A motor's encoder is driven through a small plastic slider that forgives misalignment. This hub sits on the motor shaft and turns the slider. Distances are from the shaft's end face.

- Shaft: a stub of 9.98 mm, 7 mm long, ending at a larger shoulder. A flat lies 4.5 mm from the axis, centred 3.5 mm from the end, for an M4 screw.
- Slider: from 0.5 to 5.5 mm beyond the end. Two slots for this hub lie on one diameter, at right angles to the flat's direction. They begin 3.5 mm from the axis and are 4.6 mm wide. At a radius of 8 to 9 mm, sprung pads narrow them to 3.86 mm.
- The encoder's spindle has its face 6 mm beyond the end.
- No lost motion is allowed; each finger presses with about 12 N.
- Surrounding bore: 42 mm. Yearly need: 12,000.

To leave no lost motion, the hub's two dogs are 4 mm wide, so they spread the slider's pads by 0.07 mm a side. A 0.6 mm lead-in on their flanks opens the fingers during assembly. The dogs are 4.5 mm high, which fills most of the slider and stays 1.5 mm off the spindle. They run from 5 to 10 mm radius, so the slider can shift along them without its slot's floor touching.

The body is 20 mm across and 7 mm long, as long as the stub. Its 5 mm wall carries the thread of the M4 set screw. The screw bears on the shaft's flat, which fixes the angle.

Apart from the dogs and the screw's hole, which is tapped later, the shape is the same along the axis, so it is pressed and sintered in steel. The bore is then ground and the dogs' flanks milled, because those surfaces carry the encoder's accuracy.

CAD program (CadQuery, mm):

```python
"""Coupling hub. Its dogs point to -z, across the set screw."""

import cadquery as cq

STUB_D = 10
COUPLING_R, COUPLING_FRONT, SHAFT_END = 10, -138.5, -145.5
DOG = 4
DOG_HEIGHT = 4.5
DOG_LEAD = 0.6

COUPLING_LENGTH = COUPLING_FRONT - SHAFT_END

# Two dogs along y, with a lead-in on their flanks
flank = [(DOG / 2, 0), (DOG / 2, DOG_LEAD - DOG_HEIGHT), (DOG / 2 - DOG_LEAD, -DOG_HEIGHT)]
ring = cq.Workplane("XY").circle(COUPLING_R).circle(STUB_D / 2).extrude(-DOG_HEIGHT)
dogs = (
    cq.Workplane("XZ")
    .polyline([*flank, *[(-x, z) for x, z in flank[::-1]]])
    .close()
    .extrude(COUPLING_R + 1, both=True)
    .intersect(ring)
)

set_screw = cq.Workplane("YZ", origin=(0, 0, COUPLING_LENGTH / 2)).circle(2).extrude(COUPLING_R)

hub = (
    cq.Workplane("XY")
    .circle(COUPLING_R)
    .circle(STUB_D / 2)
    .extrude(COUPLING_LENGTH)
    .union(dogs)
    .cut(set_screw)
)

result = hub
```
